- The rider's hand hold on a stunt scooter's bar, one at each end.
- Fits a smooth 22 mm tube that is straight for 168 mm from its end.
- A 32 mm bar-end disc is pushed into the tube afterwards and lies against the grip's outer end.
- Must not twist or creep under a wet, gloved or sweating hand, and should soften landings.
- Room for a whole hand, with some to spare.
- Outdoors: sun, rain and frequent drops on concrete.
- Replaceable without special tools.
- Either end may go on first.
- 20,000 a year.

Soft EPDM rubber stands up to sun and rain, and a moulded sleeve holds by its own stretch. The 20.5 mm bore grows by 7% on the 22 mm tube, so neither glue nor clamp is needed.

The sleeve is 142 mm long, which takes a hand with room to spare and leaves 26 mm of the straight tube free. It is moulded 31 mm across. Stretched on, it becomes √(31² - 20.5² + 22²) = 32 mm, level with the bar-end disc. The wall of about 5 mm cushions the palm.

Ribs 0.3 mm high, every 2.5 mm, give the hand a hold without hard edges. A plain collar with a groove finishes each end, with a 2 mm chamfer outside. Both ends are alike, so the grip can't be fitted the wrong way round.

CAD program (FreeCAD, mm):

```python
"""Grip."""

import FreeCAD as App
import Part
from FreeCAD import Vector

grip_bore = 20.5
grip_l, grip_d, grip_collar, grip_groove, grip_rib_pitch, grip_rib = 142, 31, 7, 0.8, 2.5, 0.3


def turned(profile):
    """A body of revolution about Z from (radius, z) corners."""
    points = [Vector(u, 0, z) for u, z in profile]
    face = Part.Face(Part.makePolygon([*points, points[0]]))
    return face.revolve(Vector(0, 0, 0), Vector(0, 0, 1), 360)


r = grip_d / 2
ribs = int((grip_l - 2 * grip_collar - 4) / grip_rib_pitch)
first = (grip_l - ribs * grip_rib_pitch) / 2
ridges = [(r - grip_rib * (k % 2), first + k * grip_rib_pitch / 2) for k in range(2 * ribs + 1)]
collar = [(grip_bore / 2, 0), (r - 2, 0), (r, 2), (r, grip_collar - 1), (r - grip_groove, grip_collar), (r, grip_collar + 1)]

result = turned([*collar, *ridges, *[(u, grip_l - z) for u, z in reversed(collar)]])
Part.show(result)
```
